This shaft carries the rotor of an exoskeleton's hip motor and drives three planet gears of module 1, with 36 teeth, a profile shift of -0.3 and centres 24 mm from its axis. From the motor's end of its teeth, the planets' faces span 1.6 to 9.6 mm one way; the other way come the rotor's hub up to 6 mm and two bearings of 10 mm bore and 5 mm width up to 16 mm, held by a magnet carrier with an M5 stud 6.5 mm long. Peak torque is 5.3 N·m at up to 1,500 rpm, reversing at every stride; 100 a year.

Centres of 24 mm with 36-tooth planets leave 12 teeth for the sun. So few teeth would be undercut, but the planets' shift calls for +0.3 here, just above the 1 - 12/17 = 0.29 that avoids it.

Gear and shaft are one piece, because a root circle of 10.1 mm leaves no room to fit the gear on a 10 mm shaft. At peak each mesh carries 5,300 / (3 × 6) = 294 N, and every sun tooth meets a planet 2.6 times a turn. So it is 16MnCr5, turned, hobbed and case-hardened.

The teeth run 9.8 mm, just past the planets. Their end face is the shoulder for the rotor's hub, which grips a knurl of 10.6 mm. That knurl stands 0.25 mm above the root circle, so the gaps can't be hobbed square up to it: a 50 mm hob that cuts to full depth as far as the planets reach also notches the knurl's first 2 mm. So the knurl has twelve notches there, 1 mm wide and in line with the gaps; the other 4 mm carry the peak torque with a shear of only 5,300 / (5.3 × π × 10.6 × 4) = 7.5 MPa. The model still lacks the knurl's ridges, which the drawing must call for before the part is made. It also keeps the gaps at full depth up to the shoulder, where the hob leaves them 0.05 mm shallower, but no planet reaches that far. The 10 mm journal stops at 15.7 mm, 0.3 mm short of the bearings' end, so the screwed-in carrier clamps the inner rings and not the shaft.

CAD program (build123d, mm):

```python
"""Hip sun gear."""

from math import acos, cos, degrees, pi, radians, sin, tan
from build123d import *

BEARING_TOP = 16
MODULE = 1
SHIFT = 0.3
BACKLASH = 0.08
GEAR_Z = (-9.6, -1.6)
SUN_END = GEAR_Z[0] - 0.2
HIP = dict(sun=12, ring=84, ring_d=100, ring_w=8.9, ring_screws=93, shaft=10, bearing=(10, 19, 5), nose=12.8, hub=18, lip=16.5, boss=24, plate=100)
HUB = dict(sun=24, ring=96, ring_d=112, ring_w=8.6, ring_screws=105, shaft=20, bearing=(20, 27, 4), nose=22.4, hub=26, lip=25, boss=32, plate=112)
KNURL_STEP = 0.6
HOB_D, NOTCH_W = 50, 1  # the hob runs out into the knurl and leaves notches so wide
HOLDER_STUD = 6.5
AXLE_MID_D = 14
PITCH = {3: 0.5, 4: 0.7, 5: 0.8, 6: 1, 8: 1.25, 10: 1.5}
DOWN = (0, 0, -1)


def polar(r, angle):
    return r * cos(radians(angle)), r * sin(radians(angle))


def chamfered(points):
    """Corners given as (r, z) or (r, z, chamfer), as plain points."""
    out = []
    for before, point, after in zip(points[-1:] + points[:-1], points, points[1:] + points[:1]):
        at = Vector(point[:2])
        out += [at + (Vector(p[:2]) - at).normalized() * point[2] for p in (before, after)] if point[2:] else [at]
    return [(round(p.X, 4), round(p.Y, 4)) for p in out]


def section(points):
    """Half the section of a round piece."""
    return Plane.XZ * Face(Wire.make_polygon(chamfered(points)))


def hole(at, along, d, depth, **more):
    """A through hole unless blind=True; more: tap, pitch, ream, countersink."""
    return dict(at=tuple(at), along=tuple(along), d=d, depth=depth, **more)


def tapped(at, along, m, depth, pitch=None, **more):
    pitch = pitch or PITCH[m]
    return hole(at, along, round(m - pitch + 0.01, 1), depth, tap=m, pitch=pitch, **more)


def drilled_depth(h):
    """How deep the drill's full diameter goes in a blind hole."""
    return h["depth"] + (2 * h["pitch"] if "tap" in h else 0.8 if "ream" in h else 0)


def cutters(holes):
    """What a list of holes takes away."""
    out = []
    for h in holes:
        r, core, sunk = h.get("tap", h.get("ream", h["d"])) / 2, h["d"] / 2, h.get("countersink", 0) / 2
        points = [(0, 0), (sunk, 0), (r, sunk - r)] if sunk else [(0, 0), (r, 0)]
        points += [(r, h["depth"])]
        if h.get("blind"):
            end = drilled_depth(h)
            points += [(core, h["depth"]), (core, end)] * (core < r) + [(0, end + 0.6 * core)]
        else:
            points += [(0, h["depth"])]
        out.append(Plane(h["at"], z_dir=h["along"]) * Solid.revolve(section(points), 360, Axis.Z))
    return out


def tooth_outline(teeth, shift, backlash, tip=1.0, root=1.25):
    """Involute teeth of 20 degrees, the first on +x; each flank is one arc."""
    pressure = radians(20)
    base, outer, inner = (MODULE * r for r in (teeth / 2 * cos(pressure), teeth / 2 + shift + tip, teeth / 2 + shift - root))
    start = max(base, inner)

    def half(r):
        roll = acos(base / r)
        return degrees((pi / 2 + 2 * shift * tan(pressure) - backlash / MODULE) / teeth + tan(pressure) - pressure - tan(roll) + roll)

    edges = []
    for k in range(teeth):
        middle = 360 * k / teeth
        for way in (-1, 1):
            edges.append(Edge.make_three_point_arc(*(polar(r, middle + way * half(r)) for r in (start, 0.6 * start + 0.4 * outer, outer))))
            if inner < start:
                edges.append(Edge.make_line(*(polar(r, middle + way * half(start)) for r in (inner, start))))
        edges.append(Edge.make_line(polar(outer, middle - half(outer)), polar(outer, middle + half(outer))))
        edges.append(Edge.make_line(polar(inner, middle + half(start)), polar(inner, middle + 360 / teeth - half(start))))
    return Face(Wire(edges))


def first_bearing(stage):
    return BEARING_TOP - 2 * stage["bearing"][2]


HIP_SUN_TOP, HUB_SUN_TOP = BEARING_TOP - 0.3, 22
HIP_SUN_HOLES = [tapped((0, 0, HIP_SUN_TOP), DOWN, 5, HOLDER_STUD + 1, blind=True)]


def sun_profile(stage):
    tip, r, seat = MODULE * (stage["sun"] / 2 + SHIFT + 1), stage["shaft"] / 2, first_bearing(stage)
    start = [(tip, SUN_END), (tip, 0), (r + KNURL_STEP / 2, 0), (r + KNURL_STEP / 2, seat), (r, seat)]  # the seat of the rotor's hub is knurled
    if stage is HUB:
        return [(AXLE_MID_D / 2 + 0.5, SUN_END)] + start + [(r, HUB_SUN_TOP, 0.4), (AXLE_MID_D / 2 + 0.5, HUB_SUN_TOP)]
    return [(0, SUN_END)] + start + [(r, HIP_SUN_TOP, 0.3), (0, HIP_SUN_TOP)]


stage = HIP

with BuildPart() as sun:
    revolve(section([(r + 0.1 * (r > stage["shaft"] / 2 + 1), *rest) for r, *rest in sun_profile(stage)]), Axis.Z)
    with BuildSketch():
        Circle(MODULE * stage["sun"])
        add(tooth_outline(stage["sun"], SHIFT, BACKLASH), mode=Mode.SUBTRACT)
    extrude(amount=SUN_END, mode=Mode.SUBTRACT)
    if stage is HIP:
        add(cutters(HIP_SUN_HOLES), mode=Mode.SUBTRACT)
        # The hob's last place: at full depth where the planets end
        with Locations((0, 0, GEAR_Z[1])), PolarLocations(MODULE * (stage["sun"] / 2 + SHIFT - 1.25) + HOB_D / 2, stage["sun"], 180 / stage["sun"]):
            Cylinder(HOB_D / 2, NOTCH_W, rotation=(90, 0, 0), mode=Mode.SUBTRACT)

result = sun.part
```
